Keep the heat of an oven chamber away from the steel skin above it. The layer you design lies on top of the chamber and closes the insulation there.

Datum: x back from the oven's front, y from its centre plane, heights from the chamber's axis.

It rests on two steel bands, 40 mm wide, at x 188 and 348, and on the top edges of the side insulation, which reaches from y 180.5 to 225.5 on both sides; all at height 180.5. The skin's inner face is at 222.8. The front panel's lip ends at x 56 and the rear lip begins at x 557.6. The side skins leave y ±226.6 free. A gauge pipe with a 19 mm coupling rises at x 68, y 0, already in place when your part goes on.

The bands reach 270 °C; the room is at 25 °C. No load but its own weight. 400 a year.

Ceramic fibre board stands 270 °C easily and is stiff enough to bridge the gaps between the bands. It needs no tool: the slab is sawn to size and drilled once, and two saw cuts open the hole to the front edge.

The gap under the skin is 42.3 mm, so a 40 mm slab fills it and still lets the cover go on. With a conductivity of about 0.08 W/mK it passes some 0.08 × 0.222 × 245 / 0.04 = 109 W at the hottest.

It measures 492 x 451 mm, from x 56 to 548. At that width it lies over the full thickness of both side slabs, so there is no straight gap up to the skin. A slot 19 mm wide, open to the front edge, slides down over the coupling and fits it closely with its round end. A closed hole would leave only 68 - 56 - 9.5 = 2.5 mm of board to the front edge, and so thin a strip breaks out under the drill or on the coupling. A little loose ceramic fibre fills what stays open before the coupling.

The price is weight: at about 0.3 kg per litre the slab comes to 2.7 kg, more than glass wool would.

CAD program (build123d, mm):

```python
"""Top insulation. z = 0 is its underside, 180.5 above the chamber's axis; x and y are the brief's."""

from build123d import *

PORT_X = 68
HALF = 152.5
WALL = 3
OUTER = HALF + WALL
BAND_H = 25
JACKET = OUTER + BAND_H
WOOL_X = (56, 548)
WOOL_SIDE = 45
WOOL_TOP = 40
width = 2 * (JACKET + WOOL_SIDE)
thickness = WOOL_TOP
slot = 2 * (PORT_X - WOOL_X[0])  # between its end centres; its middle lies on the front edge, so that it is open there
d = 19

with BuildPart() as slab:
    with BuildSketch():
        with Locations((sum(WOOL_X) / 2, 0)):
            Rectangle(WOOL_X[1] - WOOL_X[0], width)
        with Locations((WOOL_X[0], 0)):
            SlotCenterToCenter(slot, d, mode=Mode.SUBTRACT)  # round the gauge pipe's coupling
    extrude(amount=thickness)

result = slab.part
```
